Under a drone's belly sits an emergency stop button, close to where load slings swing. It needs a guard that fends slings off and still lets a gloved hand push the button and twist it free.

From the flat belly plate, the button's 30 mm head stands 27 out, and 23 when it is pressed and latched. Its collar on the plate is 20 across. Pressed, it cuts the power to all the motors, in flight too. Toward the nose the payload beam, a channel 60 wide that stands 40 out from the plate, ends 11 from the head. Fingers need about 15 beside the head. Rain, spray and knocks are normal. Build 50 a year.

A closed ring would keep slings away best, but it would also keep fingers out. I use two curved cheeks, 62 apart, and leave both ends open. That gives 16 beside the head for the twist. The payload beam stands before the front end, so the hand comes from the tail.

The cheeks are 30 high, 3 above the free head, so a sling drawn tight across both doesn't touch it. With cheeks of 18 the latched head would still stand 5 above them, and a flat hand could press it all the way home. But so could that sling, and in flight that stops the motors. The taller guard protects more and hinders the hand: it can't lie flat, but presses with two or three fingers between the cheeks, down to 7 below their tops.

Each cheek is 3 thick at its top and slopes out to 17 at its foot, so a sling slides over it and a knock meets a broad root. With a foot of 11 its outer face would rise at 73 degrees instead of 63, and catch a sling more easily. A 3 mm base, 36 wide, joins them and gives a flat face to bond to the plate; its 26 mm hole clears the collar. At this number it is printed in PA12, with no tool for the curved shape.

CAD program (FreeCAD, mm):

```python
"""Stop guard."""

import math

import FreeCAD as App
import Part
from FreeCAD import Vector

STOP_GUARD, STOP_GUARD_T = (62, 96, 36, 30), 3  # between its cheeks, over their feet, their length and height


def outline(*corners):
    """A face through (x, z) corners, or (x, z, radius) where they are rounded."""
    points = [Vector(c[0], 0, c[1]) for c in corners]
    ends, arcs = [], []
    for i, corner in enumerate(corners):
        p = points[i]
        if len(corner) == 2:
            ends.append((p, p))
            arcs.append(None)
            continue
        radius = corner[2]
        a = (points[i - 1] - p).normalize()
        b = (points[(i + 1) % len(points)] - p).normalize()
        half = a.getAngle(b) / 2
        setback = radius / math.tan(half)
        start, end = p + a * setback, p + b * setback
        middle = p + (a + b).normalize() * (radius / math.sin(half) - radius)
        ends.append((start, end))
        arcs.append(Part.Arc(start, middle, end).toShape())

    edges = []
    for i, arc in enumerate(arcs):
        if arc:
            edges.append(arc)
        edges.append(Part.LineSegment(ends[i][1], ends[(i + 1) % len(ends)][0]).toShape())
    return Part.Face(Part.Wire(edges))


def turned(*corners):
    """Revolves (radius, z) corners about z."""
    return outline(*corners).revolve(Vector(0, 0, 0), Vector(0, 0, 1), 360)


def make_stop_guard():
    """Two cheeks fend a sling off the stop button, from the side and when it is drawn across them. Drawn upside down: z = 0 is the belly plate's face, and z points away from the drone. The cheeks stand 3 above the button's free head and 7 above the latched one, with 16 for the fingers at each and both ends open.."""
    (gap, foot, length, h), t = STOP_GUARD, STOP_GUARD_T
    guard = turned((length / 2 - 5, 0), (foot / 2, 0), (foot / 2, t), (gap / 2 + t, h, 1), (gap / 2, h, 1), (gap / 2, t, 2), (length / 2 - 5, t))
    return guard.common(Part.makeBox(length, foot + 2, h + 2, Vector(-length / 2, -foot / 2 - 1, -1)))


result = make_stop_guard()
Part.show(result)
```
